Job: the sliding block between a lifting carriage and the front or rear of its column. Four per machine, 160 a year.

It sits on a 25 mm backing plate, and slides on two hardwearing steel strips, each 50 mm wide and centred 87 mm either side of the middle. Plate and strips are 15.5 mm apart, and about 0.5 mm of that is running play. Between the strips the column's face lies 6 mm deeper. From the pad's centre, the backing plate has 13.5 mm holes 28 mm above and below, and grease nipples 87 mm to the left and right. The plate ends 90 mm below the centre at the two lower pads, and 90 mm above it at the two upper ones.

The pad takes up to 93 kN, spread over both strips, and travels 670 mm at 80 mm/s. Columns vary a little, so fitting by machining must be possible. Mud gets everywhere.

Phosphor bronze suits a slow, greased, dirty slide against steel, and it can be faced to suit each column. I saw and mill a block 250 × 100 × 18 mm. Facing can only thin a pad, and a block of 15 mm, which leaves the 0.5 mm play at a column of full size, has nothing to spare for the wider gap at a slimmer one. The extra 3 mm serve gaps of up to 18.5 mm. At every column the back is faced down to the measured gap less 0.5 mm, so that the grease pockets keep their depth.

At 250 mm wide it covers both strips with 13 mm to spare outside. At 100 mm high the contact is 2 × 50 × 100 mm, less the grease pockets, so 93 kN gives 10 MPa.

Two M12 threads on the centre line take bolts from behind the plate. They lie between the strips, where the column is 6 mm deeper, so a bolt's end never rubs on the column. A 6 mm hole opposite each nipple brings grease into a pocket 40 × 10 mm and 2 mm deep, centred on its strip. The pocket stops short of the strip's edges, so the grease is carried up and down instead of escaping sideways.

The part in OpenSCAD (millimetres):

```openscad
// Face pad, lying on its sliding face: z points to the backing plate, and y runs along the column.

$fn = 96;

STRIP_X = 87;
PAD_H = 100;
FACE_PAD_L = 250;
FACE_PAD_T = 18;  // before fitting: the back is faced to suit the column, to 15 at one of full size
PAD_SCREWS = [[0, -28], [0, 28]];
PAD_GREASE = [[-STRIP_X, 0], [STRIP_X, 0]];
PAD_GROOVE = [40, 10, 2];  // overall length, width, depth
eps = 0.01;

// Holes along z, through the pad.
module holes(d, points) {
    for (p = points)
        translate([p[0], p[1], -eps])
            cylinder(d = d, h = FACE_PAD_T + 2 * eps);
}

// Slot with round ends, along x.
module slot(length, width) {
    hull()
        for (side = [-1, 1])
            translate([side * (length - width) / 2, 0])
                circle(d = width);
}

difference() {
    translate([-FACE_PAD_L / 2, -PAD_H / 2, 0])
        cube([FACE_PAD_L, PAD_H, FACE_PAD_T]);
    holes(12, PAD_SCREWS);
    holes(6, PAD_GREASE);
    for (p = PAD_GREASE)
        translate([p[0], p[1], -eps])
            linear_extrude(height = PAD_GROOVE[2] + eps)
                slot(PAD_GROOVE[0], PAD_GROOVE[1]);
}
```
